A wall clock has an opening in the side of its wooden box, through which a repairer reaches the pendulum's suspension. This part closes it against dust.

Datum: x from the faces of the hinge leaves that the door is screwed to, y from the opening's middle, z outward from the box's side.
- The opening spans x 5 to 47 and y ±75, with 6 mm corner radii.
- Two stock butt hinges, 25 mm long, are centred at y ±50. Their leaves lie against the door's edge and reach z 9.5. Their holes for 2 mm wood screws are at z 6.5, y ±42 and ±58.
- A turn button at y 0 holds the door shut. Its nose covers x 47.5 to 54.5, with its underside at z 10.4; its body starts at x 54.5.
- Load: the door's own weight and a light pull by hand.
- Heated room; the door is seen from the side and should match a mahogany case.
- 300 a year.

A flat lapping door needs no fitting into the opening, so I make it a plain mahogany board, sawn, drilled and varnished. It measures 52 × 160 mm and covers the 42 × 150 mm opening by 5 mm all round, which keeps most dust out without a seal.

The thickness comes from the hinges and the button. The leaves reach 9.5 mm from the box, and the button's underside is at 10.4 mm. A 10 mm board standing 0.4 mm off the box carries the whole leaf on its edge, closes without rubbing, and comes just up to the button. The button's nose then covers 4.5 mm of the door.

Four 1.4 mm pilot holes, 12 mm deep, enter the hinge edge at the leaf holes. They are 0.7 of the screw's diameter, so that the 2 mm screws do not split the edge.

CAD program (OpenSCAD, mm):

```openscad
// Side door.

$fn = 96;

PILOT = 0.7; // pilot hole per diameter of a wood screw
DOOR_T = 10;
DOOR_GAP = 0.4;
SIDE_DOOR = [52, 160];
SIDE_HINGES = [-50, 50];
BUTT_K = 3;
BUTT_HOLES = [[5, -8], [5, 8]];

eps = 0.01;

module pilots() {
    for (hinge = SIDE_HINGES, hole = BUTT_HOLES)
        translate([-eps, hinge + hole[1], BUTT_K / 2 + hole[0]])
            rotate([0, 90, 0])
                cylinder(h = 12 + eps, d = 2 * PILOT);
}

module door() {
    difference() {
        translate([0, -SIDE_DOOR[1] / 2, DOOR_GAP])
            cube([SIDE_DOOR[0], SIDE_DOOR[1], DOOR_T]);
        pilots();
    }
}

door();
```
